- Stiffens the free upper edge of a sheet drum that encloses the cables round a robot's foot.
- The drum comes in two halves of 3 mm steel sheet, each 163° of arc, 386 mm outside radius and 401 mm high. They are screwed down only at the bottom.
- A turning deck passes 4 mm above the drum's upper edge; nothing may rise above that edge.
- People lean on the drum and grip its rim while servicing.
- The drum half is painted after this part has been joined to it.
- Two per robot, so 800 a year.

With the deck turning just above, the rim can't be flanged over the top or held from there, so the stiffness has to go on the outside. I double the sheet with a band of the same 3 mm DC01, which spot-welds well to its own kind. Where the two layers act as one, 6 mm of steel is up to eight times as stiff in bending as 3 mm.

The band is 60 mm wide and lies flush with the drum's upper edge, so the 4 mm gap stays free. It is rolled to 386 mm inside radius and covers the full 163°, about 1.1 m of strip.

Buying round-edged strip gives 0.5 mm radii along both edges. Hands are safe there and paint holds, with no deburring; only the cut ends are brushed. Rolling is the only forming step.

The model, in build123d:

```python
"""Drum band. Round-edged strip, spot-welded round a drum half's upper edge.

Z is the drum's axis and starts at the underside of the robot's foot, 95 mm below the drum's lower edge.
"""

from build123d import *

EDGE = 0.5
DRUM_D = 766
DRUM_SHEET = 3
DRUM_TOP = 496
DRUM_SPAN = 163
DRUM_BAND = 60
BAND_R = DRUM_D / 2 + 1.5 * DRUM_SHEET


def on_y(y, way=-1, x=0, z=0):
    """A plane across Y that looks along way. Its own x is X; its y is Z when it looks to -Y."""
    return Plane((x, y, z), x_dir=(1, 0, 0), z_dir=(0, way, 0))


with BuildPart() as band:
    with BuildSketch(on_y(0, x=BAND_R, z=DRUM_TOP - DRUM_BAND / 2)):
        RectangleRounded(DRUM_SHEET, DRUM_BAND, EDGE)
    revolve(axis=Axis.Z, revolution_arc=DRUM_SPAN)

result = band.part
```
